Above a block of cooling fins there is an empty space under the cover's roof, and air would rather go there than through the fins. This part closes it. Datum: x 0 at the middle of the gap between the two fin packs, z 0 at the fin tops; mm.

- Cover roof: flat, underside at z 24, about 467 wide inside, 1.5 mm sheet. Seven 4 mm rivets at x −21, 70 apart, centred on y 0.
- Foam strip, 15 wide, stuck under this part over x 0. It works squeezed to 6.5 and pushes up on the part.
- Side strips on the cover's walls, faces at y ±228.3.
- Air pressure up to 360 Pa along x.
- It goes in and out with the cover. 1,000 a year, no forming tools.

Roof and foam lie at different heights and the rivets stand to one side of the gap, so a Z section joins them with two bends. The upper flange takes the rivets and the lower one carries the foam. The web between them shuts off the air. Overall height is 24 − 6.5 = 17.5.

It is 1.5 mm 5052, laser cut and folded. The lower flange reaches to x 10, and its flat part starts at −7.75, just enough for the 15 mm strip centred on the gap.

The foam pushes upward along the whole width, and flat 1.5 mm roof sheet would bow under it. The Z stiffens the roof across the span. Length is 455.6, which leaves 0.5 to the side strips at each end. The seven rivet holes are 4.2.

The part in FreeCAD (millimetres):

```python
"""Baffle. Here z 0 is the underside of the lower flange, 6.5 above the fin tops; x and y are as in the brief."""

import FreeCAD as App
import Part
from FreeCAD import Vector

fin_h = 125
pocket_depth = 0.5
sheet_t, bend_r = 1.5, 1.5
seam_gap = 0.5
rivet_hole = 4.2
cover_w = 470
cover_h = 150
cover_in = cover_w / 2 - sheet_t
top_seal_gap = 6.5
baffle_z, baffle_flange = fin_h - pocket_depth + top_seal_gap, 20
baffle_h = cover_h - sheet_t - baffle_z
rivet_x, rivet_count, rivet_pitch = -21, 7, 70
joggle = 3.7
baffle_l = 2 * (cover_in - sheet_t - joggle - seam_gap)


def row(count, pitch):
    """Evenly spaced places about zero."""
    return [(i - (count - 1) / 2) * pitch for i in range(count)]


rivet_holes = [(rivet_x, y) for y in row(rivet_count, rivet_pitch)]

web_x = -baffle_flange / 2
web_left, web_right = web_x - sheet_t / 2, web_x + sheet_t / 2


def baffle_section():
    """Section of the baffle, from its riveted flange to the one that carries the foam."""
    outline = [
        (web_x - baffle_flange, baffle_h - sheet_t),
        (web_x - baffle_flange, baffle_h),
        (web_right, baffle_h),
        (web_right, sheet_t),
        (-web_x, sheet_t),
        (-web_x, 0),
        (web_left, 0),
        (web_left, baffle_h - sheet_t),
    ]
    points = [Vector(x, -baffle_l / 2, z) for x, z in outline]
    return Part.Face(Part.makePolygon(points + points[:1]))


def edges_at(shape, places):
    """Edges along the baffle whose middles are at the given x and z."""
    middles = [Vector(x, 0, z) for x, z in places]
    return [
        e for e in shape.Edges
        if any(e.CenterOfMass.distanceToPoint(m) < 0.01 for m in middles)
    ]


baffle = baffle_section().extrude(Vector(0, baffle_l, 0))

# Inside and outside of the two bends
inside = [(web_left, baffle_h - sheet_t), (web_right, sheet_t)]
outside = [(web_right, baffle_h), (web_left, 0)]
baffle = baffle.makeFillet(bend_r, edges_at(baffle, inside))
baffle = baffle.makeFillet(bend_r + sheet_t, edges_at(baffle, outside))

holes = [
    Part.makeCylinder(rivet_hole / 2, baffle_h + 2, Vector(x, y, -1))
    for x, y in rivet_holes
]
baffle = baffle.cut(Part.makeCompound(holes))

result = baffle
Part.show(result)
```
